At the nose of a racing quadcopter a small camera needs a holder that takes the first blow in a crash and lets the pilot set the tilt by hand from 35 to 45 degrees up, without slipping. The holder fits between two knurled standoffs, 5 mm in diameter, at x = ±11.2 and y = 0; they stand on nut flanges 6 mm wide and 1 mm high, and the gap from floor to roof is 21 mm. The roof ends 3.8 mm ahead of the standoffs' line at x = ±11.2; between them its edge is hollowed, to 0.2 mm behind the line at x = 0. Forward, toward -y, is free but for the propellers, whose tips sweep circles of 64.7 mm radius round x = ±67.5, y = -45.1, 23 mm above the floor. Within x = ±4, wires begin 1.5 mm behind the standoffs' line; a circuit board, 4.5 mm above the floor, begins 4.9 mm behind it. The camera is 14 mm wide and high, with an M2 thread in each side; from that axis its case reaches 7 mm back and 2 mm forward, and its 8 mm lens 8.3 mm forward. The case tapers above and below, from its full height 4.8 mm behind the axis to 3 mm at its front. Plan for 300 a year.

A rigid holder would pass the blow to the camera, so I mould this one in TPU, which folds and springs back. Moulding also leaves no layers to part when it folds; it costs a tool with slides from front, back and below.

Four rings with 1.6 mm walls, thinned to 0.9 mm round the nut flanges, and both 0.1 mm less toward the camera's pocket, slip over the standoffs, two at the bottom and two at the top, with the metal bare between them. Their 5 mm bores are line to line with the knurl, so they locate the mount but do not clamp; the standoffs, floor and roof keep it in place. Between floor and roof the mount is 20.8 mm high and does not hold the roof off its standoffs; ahead of the roof its hood rises to 24.2 mm.

The camera hangs in a pocket 14.4 mm wide, 14.3 mm at the screws. A boss on each cheek stands in by 0.15 mm to touch its side, and the M2 screws squeeze it there for friction. The case meets the brow at 30 degrees and the pocket's floor at 54.5.

A tapering hood surrounds the lens and ends level with its tip, which keeps the lip out of the view but leaves the glass without a recess.

CAD program (FreeCAD, mm):

```python
"""Camera mount."""

import math
import FreeCAD as App
import Part
from FreeCAD import Vector

POST_X = 11.2
MOUNT_PLAY = 0.1
NUT_D = 6
NUT_H = 1
POST_D = 5
POST_H = 20
MOUNT_H, RING_R, RING_H = NUT_H + POST_H - 2 * MOUNT_PLAY, 4.1, 5.3
CAM_W, CAM_TILT, CAM_Y, CAM_Z = 14, 50, -7.9, 12.5  # 14 mm nano camera
CHEEK_X, CHIN_X, MOUNT_FRONT, MOUNT_BACK, BROW_BACK, BROW_T = 9, 7, -9, -4.6, 0.3, 3.3
HOOD = [(-1, 18.3, 17.2, 6), (1.5, 18.2, 16.9, 4.2), (4.3, 17.2, 15.3, 2.7), (7.1, 16.4, 13.8, 2.1), (9.8, 16.4, 13, 2)]  # along the lens, width, height, fullness
THROAT = [(-1, 14.3, 14.3, 9), (1.5, 14.3, 14, 6), (4.3, 14.2, 12.9, 3), (7.1, 14.2, 12.1, 2.1), (9.8, 14.6, 11.5, 2)]
PIVOT_UP, PIVOT_AHEAD = 0.3, 1.5  # the camera's screws, from the hood's origin


def polar(radius, angle):
    return radius * math.cos(math.radians(angle)), radius * math.sin(math.radians(angle))


def belt(circles):
    """The face inside a belt led anticlockwise round circles (x, y, r); r < 0 is a hollow, r = 0 a corner."""
    runs = []
    for (x0, y0, r0), (x1, y1, r1) in zip(circles, circles[1:] + circles[:1]):
        way = math.atan2(y1 - y0, x1 - x0) - math.asin(max(-1, min(1, (r1 - r0) / math.hypot(x1 - x0, y1 - y0))))
        out = Vector(math.sin(way), -math.cos(way), 0)
        leave, arrive = Vector(x0, y0, 0) + out * r0, Vector(x1, y1, 0) + out * r1
        runs.append((leave, arrive if (arrive - leave).Length > 1e-4 else leave, way))
    edges = []
    for (x, y, r), (_, arrive, before), (leave, end, after) in zip(circles, runs[-1:] + runs, runs):
        if r:
            half = before + math.copysign((math.copysign(1, r) * (after - before)) % math.tau, r) / 2
            edges.append(Part.Arc(arrive, Vector(x + r * math.sin(half), y - r * math.cos(half), 0), leave).toShape())
        if (end - leave).Length > 1e-4:
            edges.append(Part.LineSegment(leave, end).toShape())
    return Part.Face(Part.Wire(edges))


def both_sides(half):
    """A left-hand half outline, front to rear, with its mirror image."""
    return half + [(-x, y, r) for x, y, r in reversed(half) if abs(x) > 1e-6]


def oval(along, width, height, fullness):
    """A section of the lens hood: fullness 2 is an ellipse, 8 nearly a rectangle."""
    turns = [polar(1, angle) for angle in range(0, 360, 15)]
    reach = [(abs(c) ** fullness + abs(s) ** fullness) ** (-1 / fullness) for c, s in turns]
    points = [LENS_PLANE.multVec(Vector(c * k * width / 2, s * k * height / 2, along)) for (c, s), k in zip(turns, reach)]
    curve = Part.BSplineCurve()
    curve.interpolate(Points=points, PeriodicFlag=True, Parameters=[float(i) for i in range(len(points) + 1)])
    return Part.Wire([curve.toShape()])


LENS_PLANE = App.Placement(Vector(0, CAM_Y, CAM_Z), App.Rotation(Vector(1, 0, 0), 90 - CAM_TILT))
LENS_DIR = LENS_PLANE.Rotation.multVec(Vector(0, 0, 1))
PIVOT = LENS_PLANE.multVec(Vector(0, PIVOT_UP, PIVOT_AHEAD))

plan = belt(both_sides([(CHIN_X - 1.5, MOUNT_FRONT + 1.5, 1.5), (POST_X + 0.8, -RING_R - 5, -5), (POST_X, 0, RING_R)]))
mount = plan.extrude(Vector(0, 0, MOUNT_H))
for x in (-CHEEK_X - 5.3, CHEEK_X + 5.3):  # bares the standoffs between the rings
    mount = mount.cut(Part.makeBox(10, 30, MOUNT_H - 2 * RING_H, Vector(x - 5, -15, RING_H)))

hood = Part.makeLoft([oval(*row) for row in HOOD], True, False, False, 8)
hood = hood.fuse(Part.Face(oval(*HOOD[0])).extrude(LENS_DIR * -14))
hood = hood.common(Part.makeBox(40, 40, 40, Vector(-20, RING_R - 40, 0)))  # flush with the mount's floor and back
mount = mount.fuse(hood).removeSplitter()

mount = mount.cut(Part.makeLoft([oval(*row) for row in THROAT], True, False, False, 8))
width = CAM_W + 0.4
camera = Part.makeBox(width, width, 30, Vector(-width / 2, -width / 2, THROAT[0][0] + 0.2 - 30))
camera = camera.makeFillet(2, [e for e in camera.Edges if e.Length > 29])
mount = mount.cut(camera.transformed(LENS_PLANE.toMatrix()))
for y, z in ((MOUNT_BACK, MOUNT_H - BROW_T), (BROW_BACK, MOUNT_H)):  # open at the back, under its brow
    mount = mount.cut(Part.makeBox(width, 20, MOUNT_H, Vector(-width / 2, y, z - MOUNT_H)))
mount = mount.cut(Part.makeBox(width, -2 * CAM_Y, 3, Vector(-width / 2, CAM_Y, 0)))  # blunts the floor's feather edge
for x in (-POST_X, POST_X):
    mount = mount.cut(Part.makeCylinder(POST_D / 2, MOUNT_H, Vector(x, 0, 0)))  # line to line with the knurl's crests
    mount = mount.cut(Part.makeCylinder(NUT_D / 2 + 2 * MOUNT_PLAY, NUT_H + 2 * MOUNT_PLAY, Vector(x, 0, 0)))  # over the press nut, and a lead-in
for side in (1, -1):
    outward = Vector(side, 0, 0)
    start = PIVOT + outward * (CAM_W / 2)
    mount = mount.fuse(Part.makeCylinder(1.9, 1, start, outward)).removeSplitter()  # friction boss against the camera
    mount = mount.cut(Part.makeCylinder(1.1, 5, start, outward))
    mount = mount.cut(Part.makeCylinder(2.1, 2, PIVOT + outward * CHEEK_X, outward))

result = mount.removeSplitter()
Part.show(result)
```
